A round hatch in the robot's upper arm gives access to the screws that hold the arm on its reducer. Design its cover. The room behind is kept at up to 5 kPa over the booth's pressure, to keep solvent vapour out, so the cover must lie evenly on its gasket.

From the hatch's centre: the opening is 296 mm across, in a flat rim 352 across. Eight M6 threads lie on a 324 circle, the first at 22.5°, 12 deep. A sponge gasket goes between, with 2 mm steel spacers round the screws, which are M6 × 16. Outwards there is free room. Paint mist settles on the cover and is wiped off with solvent. We need 120 a year.

A plain disc is enough, and it is the easiest shape to wipe clean. I have it laser-cut from 6061-T6 sheet and painted. It is 352 across, so it covers the gasket and ends flush with the rim, with eight 6.6 mm holes on the 324 circle.

The pressure settles the thickness. Taken as a disc resting on its screw circle, 5 mm of aluminium bulges 0.27 mm at the middle under 5 kPa, with a stress of about 6.5 MPa. At the screws the spacers hold the gap at 2 mm.

With 5 mm of cover and 2 of spacer, an M6 × 16 reaches 9 mm into the arm's thread. That is one and a half diameters, which suits a screw that is undone at service, and it stays clear of the bottom of a 12 mm thread.

CAD program (build123d, mm):

```python
"""Hub cover."""

import functools
import math
from typing import NamedTuple
from build123d import *

PITCH = {3: 0.5, 4: 0.7, 5: 0.8, 6: 1, 8: 1.25, 10: 1.5, 12: 1.75, 16: 2}
CLEAR = {3: 3.4, 4: 4.5, 5: 5.5, 6: 6.6, 8: 9, 10: 11, 12: 13.5, 16: 17.5, 20: 22}
HATCH_R, HATCH_RIM = 148, 176  # radii of the hatch's opening and of its rim
HUB_COVER_T = 5


def sin(degrees):
    return math.sin(math.radians(degrees))


def cos(degrees):
    return math.cos(math.radians(degrees))


def tan(degrees):
    return math.tan(math.radians(degrees))


def polar(r, angle):
    return (r * cos(angle), r * sin(angle))


def bolt_circle(count, r, first=None):
    """Evenly spaced points; unless told otherwise they straddle the x axis."""
    first = 180 / count if first is None else first
    return [polar(r, first + k * 360 / count) for k in range(count)]


def outline(*corners):
    """A face through corners (x, y) or (x, y, corner radius)."""
    points = [Vector(c[0], c[1]) for c in corners]
    edges, ends = [], []
    for k, (p, corner) in enumerate(zip(points, corners)):
        radius = corner[2] if len(corner) > 2 else 0
        back, on = (points[k - 1] - p).normalized(), (points[(k + 1) % len(points)] - p).normalized()
        half = math.acos(max(-1, min(1, back.dot(on)))) / 2
        ends.append((p + back * radius / math.tan(half), p + on * radius / math.tan(half)) if radius else (p, p))
        if radius:
            edges.append(Edge.make_three_point_arc(ends[k][0], p + (back + on).normalized() * radius * (1 / math.sin(half) - 1), ends[k][1]))
    edges += [Edge.make_line(a[1], b[0]) for a, b in zip(ends, ends[1:] + ends[:1]) if (a[1] - b[0]).length > 1e-6]
    face = Face(Wire.combine(edges, 1e-5)[0])
    return face if face.normal_at().Z > 0 else -face


def disc(r, at=(0, 0)):
    return Pos(*at) * Face(Wire.make_circle(r))


def inset(face, by):
    """The face with its edge moved inward; a negative figure moves it outward."""
    moved = Face(face.outer_wire().offset_2d(-by, Kind.INTERSECTION)) if by else face
    return moved if moved.normal_at().Z > 0 else -moved


def pad(plane, face, z0, z1, draft=0, mode=Mode.ADD):
    """Extrudes a sketch between two levels of a plane; with draft it narrows toward z1."""
    if draft < 0:
        face, z0, z1, draft = inset(face, abs(z1 - z0) * tan(draft)), z1, z0, -draft
    if draft:
        solid = Solid.extrude_taper(face, (0, 0, abs(z1 - z0)), draft)
        add(plane.offset(z0).location * (solid if z1 > z0 else solid.mirror(Plane.XY)), mode=mode)
    else:
        extrude(plane.offset(z0).location * face, z1 - z0, dir=plane.z_dir, mode=mode)


class Holes(NamedTuple):
    """A pattern of like holes, from level `mouth` to level `end` along a plane's normal."""
    plane: Plane
    at: list
    mouth: float
    end: float
    d: float  # the hole's diameter, or the thread's
    kind: str = "through"  # "through", "blind", "tapped" (blind), "tapped through", "reamed" (blind) or "reamed through"
    sink: tuple = (0, 0)  # counterbore: diameter, depth
    fine: float = 0  # pitch, if not the coarse one

    @property
    def pitch(self):
        return self.fine or PITCH[self.d]

    @property
    def drill(self):
        if "tapped" not in self.kind:
            return self.d - 0.2 * ("reamed" in self.kind)
        core = self.d - self.pitch + 0.02
        return round(core, 1) if core < 13 else round(2 * core) / 2

    @property
    def depth(self):
        return abs(self.end - self.mouth)

    @property
    def drilled_depth(self):
        return self.depth + {"tapped": 2 * self.pitch if self.kind == "tapped" else 0, "reamed": 0.5}.get(self.kind, 0)

    def mouths(self, deeper=0):
        """A place at each mouth, with +z out of the hole."""
        flip = Rot(180 * (self.end > self.mouth), 0, 0)
        return [self.plane.location * Pos(x, y, self.mouth) * flip * Pos(0, 0, -deeper) for x, y in self.at]

    @property
    def seats(self):
        """Where the screws' heads bear."""
        return self.mouths(self.sink[1])

    @property
    def threads(self):
        return [{"male": False, "d": self.d, "pitch": self.pitch, "from": list(a.position), "to": list(b.position)}
                for a, b in zip(self.mouths(), self.mouths(self.depth))]


def drill(*patterns):
    """Cuts the holes; a blind one ends in the point of a 140 degree drill."""
    tools = []
    for holes in patterns:
        r, (sink_d, sunk), deep = holes.d / 2, holes.sink, holes.drilled_depth
        profile = [(0, 0), *([(sink_d / 2, 0), (sink_d / 2, -sunk), (r, -sunk)] if sunk else [(r, 0)]), (r, -holes.depth)]
        if "through" in holes.kind:
            profile += [(0, -holes.depth)]
        else:
            profile += [(holes.drill / 2, -holes.depth), (holes.drill / 2, -deep)] * (holes.kind != "blind") + [(0, -deep - holes.drill / 2 * tan(20))]
        tool = Solid.revolve(Plane.XZ * outline(*profile), 360, Axis.Z)
        tools += [place * tool for place in holes.mouths()]
    add(tools, mode=Mode.SUBTRACT)


HATCH_BOLTS = bolt_circle(8, (HATCH_R + HATCH_RIM) / 2)
HUB_COVER_HOLES = Holes(Plane.XY, HATCH_BOLTS, HUB_COVER_T, 0, CLEAR[6])


@functools.cache
def make_hub_cover():
    with BuildPart() as cover:
        pad(Plane.XY, disc(HATCH_RIM), 0, HUB_COVER_T)
        drill(HUB_COVER_HOLES)
    return cover.part


result = make_hub_cover()
```
